Between each flank of a motor's stator tooth and the coil wound on it, something must insulate 400 V mains-fed copper from the iron at winding temperatures up to 155 °C. The tooth is 13 mm wide and 72 mm long, its flank runs from 43.5 to 57 mm from the motor's axis with 0.5 mm radii at both ends, and the neighbouring tooth's half of the slot begins 11.7 mm from the tooth's middle at the inner end and 15.3 mm at the outer. The wire is 1.27 mm thick and ten turns at 1.3 mm pitch must fit along the flank; a motor has 24 flanks, so 240,000 pieces are needed a year.

Ten turns need 13.0 mm of a 13.5 mm flank, which leaves 0.25 mm for insulation at each end. That sets the thickness. A moulded wall so thin and 77 mm long would be hard to fill, so I take a self-adhesive PET laminate with aramid paper, class F, cut on a steel-rule die and folded hot into a channel.

The folds follow the tooth's 0.5 mm radii, so the liner lies flat on the iron. Its legs reach 10.5 and 14.5 mm from the tooth's middle: they cover the iron above and below the coil and stop short of the next tooth's half. It stands 2.5 mm past the iron at both ends for creepage. Both ends are alike, so turning the piece round makes it fit the other flank, and one die serves all.

The part in OpenSCAD (millimetres):

```openscad
// Slot liner. A folded, self-adhesive channel on the tooth's +x flank; z = 0 is the middle of the stack.

$fn = 96;

SHEET = 0.5;
SHEETS = 144;
STACK_L = SHEET * SHEETS;
TOOTH_W = 13;
SHOE_Y = 43.5;
YOKE_Y = 57;
LINER_T = 0.25;
LINER_OVER = 2.5;  // 2.5 of creepage from wire to iron round each edge
LINER_LEGS = [10.5, 14.5];

// Points of a quarter arc or less, from angle a to angle b.
function arc(centre, r, a, b, steps = $fn / 4) =
    [for (i = [0 : steps])
        let (angle = a + (b - a) * i / steps)
        centre + r * [cos(angle), sin(angle)]];

x = TOOTH_W / 2;
t = LINER_T;

// Each fold has one centre for its outer and inner radius.
shoe_fold = [x + 2 * t, SHOE_Y + 2 * t];
yoke_fold = [x + 2 * t, YOKE_Y - 2 * t];

module liner() {
    linear_extrude(height = STACK_L + 2 * LINER_OVER, center = true)
        polygon(concat(
            [[LINER_LEGS[0], SHOE_Y]],
            arc(shoe_fold, 2 * t, 270, 180),
            arc(yoke_fold, 2 * t, 180, 90),
            [[LINER_LEGS[1], YOKE_Y], [LINER_LEGS[1], YOKE_Y - t]],
            arc(yoke_fold, t, 90, 180),
            arc(shoe_fold, t, 180, 270),
            [[LINER_LEGS[0], SHOE_Y + t]]
        ));
}

liner();
```
